- Stops a launch bolt that a spring throws back when a spacecraft's arm is released, so that it can't drift off.
- Datum: the bolt's axis and the flat face of its holder.
- Holder: face 28 x 40 mm, with an 18 mm bore in the middle and two M4 threads, 14 mm deep, at ±14 mm along the long side. To one side a fillet rises 13.5 mm from the axis.
- Bolt: M8, 18 g, head 13 mm across with a 6 mm hexagon socket, and under the head a 17 mm flange that guides it in the bore. It flies 12 mm and stops with its head level with the face.
- Spring: 13 N at the start, 5 N at the end.
- A straight key must reach the socket with the catcher in place.
- One a year.

The key and the bolt head set the hole. A 6 mm hexagon key is 6.9 mm across its corners and the head is 13 mm wide, so a 9 mm hole passes the key and leaves 2 mm of plate over the head all round.

The rest is a small bar across the bore: 18 x 40 mm, 3 mm thick, held by two M4 screws. At 18 mm wide it stays 4.5 mm short of the fillet, and its 40 mm length matches the holder.

The spring gives the bolt about 9 N x 12 mm = 0.11 J. I take 7075 for its strength, since the metal beside the hole is only 4.5 mm wide on each side. The blow also holds whatever stretch the bolt gives back, so a release test has to confirm the thickness. The outline and holes are milled in one go on a carrier, which is then faced off.

The model, in OpenSCAD:

```openscad
// Bolt catcher. Stops the holder's bolt when it flies back; the key passes its hole.
//
// The bolt's axis is z. The holder's face lies at z = 3, and the screws' heads on z = 0.

$fn = 96;

key_hole = 9;
outrigger_ear = [28, 40];
catcher = [18, 3];
catcher_screws = 28;
clear_m4 = 4.5;
corner = 3;
eps = 0.01;

module holes(places, diameter, depth) {
    for (place = places)
        translate([place[0], place[1], -eps])
            cylinder(d = diameter, h = depth + 2 * eps);
}

difference() {
    linear_extrude(catcher[1])
        difference() {
            offset(r = corner)
                square([catcher[0] - 2 * corner, outrigger_ear[1] - 2 * corner], center = true);
            circle(d = key_hole);
        }
    holes([for (y = [-catcher_screws / 2, catcher_screws / 2]) [0, y]], clear_m4, catcher[1]);
}
```
